This cover spreads the light of a camping lantern and closes the top of its dry room. Heights are from the cage's rim, on which it rests.

The rim is 83 to 85.1 mm across. A collar presses down 1.2 mm above it; the collar is 86.3 mm wide inside, and its opening above is 80.8 mm. Below the rim, the cage is 82.8 mm wide inside. There a tray 77 mm across carries a 75 x 1.5 mm O-ring in a groove with a floor of 75.2 mm, 7 mm below the rim. The ring wants 10 to 30% of squeeze.

Six small white LEDs sit on a 45 mm board whose top is 7.6 mm up, with screw heads to 9.4 mm. They shouldn't show as points. The parts under them are 74.6 mm across up to 2.6 mm.

Heat can raise the pressure inside by 14 kPa. The lantern travels loose in a rucksack and hangs in rain. It may rise 60 mm above the rim. We build 100,000 a year.

Knocks in a rucksack rule out a brittle plastic, and six bare LEDs need a diffuser, so the dome is opal polycarbonate. A polished two-plate mould makes it, parted under the flange. The gate is on the flange's edge, where the collar hides it.

Above the rim it is half an ellipse, 80.6 mm across and 45 mm high, with a 1.6 mm wall. That leaves over 30 mm between the LEDs and the top, for their light to spread.

The flange is 85 mm across and 1.2 mm thick, to fill the space under the collar. A skirt goes 10 mm down round the tray. Its bore is 77.56 mm at the O-ring, which leaves 1.18 mm for the 1.5 mm cord, a squeeze of 21%. The bore opens slightly downward for draft, and its last 1.2 mm flares so that the ring slides in without being cut.

The model, in CadQuery:

```python
"""Dome. Heights here are from the lantern's lower end, 100 mm below the cage's rim."""

import cadquery as cq

RIM_Z = 100
HEIGHT, DOME_R = 145, 40.3
DOME_WALL = 1.6
FLANGE_R, FLANGE_Z, SKIRT_Z = 42.5, 101.2, 90

bore = DOME_R - DOME_WALL
profile = (
    cq.Sketch()
    .push([(0, RIM_Z)])
    .ellipse(DOME_R, HEIGHT - RIM_Z)
    .push([(FLANGE_R / 2, (RIM_Z + FLANGE_Z) / 2)])
    .rect(FLANGE_R, FLANGE_Z - RIM_Z)
    .push([(0, RIM_Z)])
    .ellipse(bore, HEIGHT - RIM_Z - DOME_WALL, mode="s")
    .push([(HEIGHT / 2, RIM_Z + HEIGHT / 2)])
    .rect(HEIGHT, HEIGHT, mode="i")
    .reset()
    .polygon(
        [
            (bore + 0.5, SKIRT_Z),
            (DOME_R - 0.12, SKIRT_Z),
            (DOME_R, RIM_Z),
            (bore, RIM_Z),
            (bore + 0.1, SKIRT_Z + 1.2),
            (bore + 0.5, SKIRT_Z),
        ]
    )
    .clean()
)
dome = cq.Workplane("XZ").placeSketch(profile).revolve(360, (0, 0, 0), (0, 1, 0))

result = dome
```
